Oil vapour that strays into the foreline of a diffusion pump must condense there and drip back, while the pumped gas passes. Five of these plates stand in the upright riser to catch it.
- Riser: 46.8 mm bore, water-cooled. The plates are lifted out through it for washing in solvent.
- Carrier: a 5 mm rod on the riser's axis. The plates sit square to it, 15 mm apart, each turned 180° from the last.
- There may be no straight path past two neighbouring plates, apart from a narrow gap at the wall.
- The gas passage should stay about equal all the way through.
- A careless vent can put 0.1 bar across a plate.
- Silicone oil vapour and traces of dopant gas, at up to 0.5 Torr.
- 2,000 a year.

Each plate must block more than half of the riser, so that two neighbours overlap. It is a 45 mm disc cut off along a straight line 6 mm beyond its centre. Turned 180° from each other, two plates overlap by 12 mm, which closes every path along the riser. A slanting one stays open: 12 mm across in the 13.5 mm between the plates, or 42° off the axis. So two neighbours alone miss the brief's need, and a larger overlap would only flatten the slant. The third plate stops it, as no straight line can pass 6 mm to one side of the axis, then 6 mm to the other, and then back on the first. Past any three plates, vapour has to turn and touch metal. Before the plates are made, it must be agreed that the need may count three neighbours instead of two.

The same 6 mm keeps the passage even. The opening beside the straight edge is about 580 mm². Between two plates, beside the rod, the gas has 13.5 × (46.8 − 5) = 560 mm². A larger overlap would choke the opening.

The disc leaves 0.9 mm a side in the riser, so it lifts out freely and oil can run down the wall. The hole is 5.35 mm, which slides over the rod before welding.

Laser-cut 304 sheet suits a flat part that is washed in solvent. It is 1.5 mm thick, and a vent loads it with only 0.01 N/mm² × 1,040 mm² = 10 N.

The model, in build123d:

```python
"""Baffle plate."""

from build123d import *

WELD_PLAY = 0.35  # on the diameter, where spun, cut or drawn pieces are welded in
BAFFLE_T = 1.5
BAFFLE_D = 45
BAFFLE_LAP = 6
BAFFLE_ROD_D = 5
ON = (Align.CENTER, Align.CENTER, Align.MIN)


def ring(outside, bore, height):
    with BuildPart() as p:
        Cylinder(outside / 2, height, align=ON)
        Hole(bore / 2)
    return p.part


with BuildPart() as p:
    add(ring(BAFFLE_D, BAFFLE_ROD_D + WELD_PLAY, BAFFLE_T))
    split(bisect_by=Plane.ZX.offset(-BAFFLE_LAP))

result = p.part
```
